- Task: isolates a servo from a shaking tray at each of its four mounting screws.
- Servo tab: 2.4 mm thick, hole 4.5 mm, open to the tab's end through a slot 2.9 mm wide.
- Holes lie 10 mm apart across the tab. The servo's body begins 4.3 mm from their centres.
- Eyelet inside: brass tube 2.8 mm outside, 4.5 mm long under its flange, flange 4.5 mm across. A 2.2 mm screw clamps it to the tray.
- The user fits it by hand and it must stay in the tab.
- Load at stall: up to about 50 N sideways and 100 N along the screw, as the rod tips the servo; otherwise vibration, with some oil and fuel.
- Four per servo, 200,000 a year.

The part is a spool that snaps into the tab. Its 4.5 mm waist fills the hole and is held there by the narrower 2.9 mm slot. Flanges of 6.4 mm, each 1.2 mm thick, lie on both faces, so tab and tray never touch. They leave 1.1 mm to the servo's body.

Total height is 4.8 mm against an eyelet of 4.5 mm. Tightening the screw squeezes the rubber by 0.3 mm, then the screw head meets the eyelet, whose flange lies on the tray. The user cannot crush the mount.

The 2.8 mm bore fits the eyelet and leaves 0.85 mm of rubber round it. That damps vibration, but the stall loads squeeze it hard, so movement and hold at stall are to be tested.

NBR stands oil and fuel. It is compression moulded on a pin, in halves that part through the axis, because the waist is an undercut.

CAD program (FreeCAD, mm):

```python
"""Grommet. Its waist fills a mounting hole, and its flanges lie on both faces of the tab."""

import FreeCAD as App
import Part
from FreeCAD import Vector

tab_t = 2.4
mount_d = 4.5
grommet_d, grommet_flange, grommet_bore = 6.4, 1.2, 2.8

height = tab_t + 2 * grommet_flange


def rims(shape, z):
    """The flange's outer circles at +z and -z."""
    return [
        e for e in shape.Edges
        if isinstance(e.Curve, Part.Circle)
        and abs(e.Curve.Radius - grommet_d / 2) < 1e-4
        and abs(abs(e.Curve.Center.z) - z) < 1e-4
    ]


grommet = Part.makeCylinder(grommet_d / 2, height, Vector(0, 0, -height / 2))
groove = Part.makeCylinder(grommet_d, tab_t, Vector(0, 0, -tab_t / 2))
groove = groove.cut(Part.makeCylinder(mount_d / 2, tab_t, Vector(0, 0, -tab_t / 2)))
grommet = grommet.cut(groove).removeSplitter()

grommet = grommet.makeFillet(0.75, rims(grommet, height / 2))
grommet = grommet.makeFillet(0.3, rims(grommet, tab_t / 2))
grommet = grommet.cut(Part.makeCylinder(grommet_bore / 2, height + 2, Vector(0, 0, -height / 2 - 1)))

result = grommet
Part.show(result)
```
